A pair of these side plates forms the rear leg of a hinged crawling toy and carries its cells; that makes 40,000 a year. Take the top hinge (a fastener with a 2 x 0.8 mm shank) as datum, X down the leg and Y outward: the 2 mm rear axle is at X 95 and a 2 mm cross shaft at X 42.5, Y -5. A cell holder, 58 mm long and wider than the pair, lies across both plates, centred at X 50.3 with its underside at Y 5. Below it a 2.5 mm thick deck, its top at Y 4.5, enters each plate with two 9.5 mm tabs, 35 mm apart about the same centre. A 2.5 mm thick brace crosses at X 64 and reaches up to Y -8.25 in the plate. A child's hand puts 12 N a plate on the axle and 22 N on the cross shaft.

The plate is flat with many edge details, so it is laser-cut from 2.5 mm plywood, 20.5 mm wide and 105.6 mm long with round ends. Its three pivot holes are 2.5 mm, and the shafts run in the wood.

A recess 58.6 mm long lets the holder sink in with 0.3 mm at each end. Two notches in its floor take the deck's tabs. Their ends bow inward and pinch each tab by 0.2 mm; this is cut edge on cut edge, so the sheet's thickness doesn't alter the grip. The brace's slot in the opposite edge is 2 mm deep and 2.4 mm wide, with a flared mouth.

The brace's slot and one notch lie opposite each other and leave 10.25 mm of depth, the shallowest section. There, 12 N x 31 mm gives under 9 MPa, and it is about the same at the other notch, near the cross shaft, so the recess is affordable.

The part in build123d (millimetres):

```python
"""Rear plate."""

from build123d import *

PLY = 2.5
GRIP = 0.1  # slots are this much tighter than what they hold: twice what the sheet's thickness may stray
FLARE = 0.3  # crush-fit slots open by this much toward their corners
LEAD_IN = 0.5
PIVOT_HOLE = 2.5
PLATE_W = 20.5
PLATE_END = 5.3  # beyond the outer pivots
REAR_LEG = 95  # top hinge to rear axle
CROSS_AT, CROSS_DROP = 42.5, 5  # cross shaft from the top hinge, and under the rear plate's middle
BAY_AT, BAY_L, BAY_FLOOR = 50.3, 58.6, 4.5  # the recess for the cell holder
TAB_L, TAB_PITCH = 9.5, 35
TAB_GRIP = 0.2  # cut edge on cut edge, whatever the sheet's thickness
BRACE_AT = 64
HALVING = 2  # depth of the slots in brace and plates
SIDES = (1, -1)  # a notch's ends, toward +X and -X


def tab_notch():
    """A notch for a tab of the deck; its ends bow in, so that they lead the tab in and bite it."""
    x, y = TAB_L / 2 + FLARE, PLY / 2
    with BuildSketch() as notch:
        with BuildLine():
            for side in SIDES:
                SagittaArc((side * x, -side * y), (side * x, side * y), FLARE + TAB_GRIP / 2)
                Line((x, side * y), (-x, side * y))
        make_face()
    return notch.sketch


def open_slot(depth):
    """A halving slot from its mouth at the origin toward +Y, with a lead-in."""
    x = (PLY - GRIP) / 2
    with BuildSketch() as slot:
        Polygon((x + FLARE, 0), (x, LEAD_IN), (x, depth), (-x, depth), (-x, LEAD_IN), (-x - FLARE, 0), align=None)
    return slot.sketch


with BuildPart() as plate:
    with BuildSketch():
        with Locations((REAR_LEG / 2, 0)):
            SlotOverall(REAR_LEG + 2 * PLATE_END, PLATE_W)
        with Locations((0, 0), (REAR_LEG, 0), (CROSS_AT, -CROSS_DROP)):
            Circle(PIVOT_HOLE / 2, mode=Mode.SUBTRACT)
        with Locations((BAY_AT, BAY_FLOOR)):
            Rectangle(BAY_L, PLATE_W, align=(Align.CENTER, Align.MIN), mode=Mode.SUBTRACT)
        with Locations((BAY_AT, BAY_FLOOR - PLY / 2)), GridLocations(TAB_PITCH, 0, 2, 1):
            add(tab_notch(), mode=Mode.SUBTRACT)
        with Locations((BRACE_AT, -PLATE_W / 2)):
            add(open_slot(HALVING), mode=Mode.SUBTRACT)
    extrude(amount=PLY / 2, both=True)

result = plate.part
```
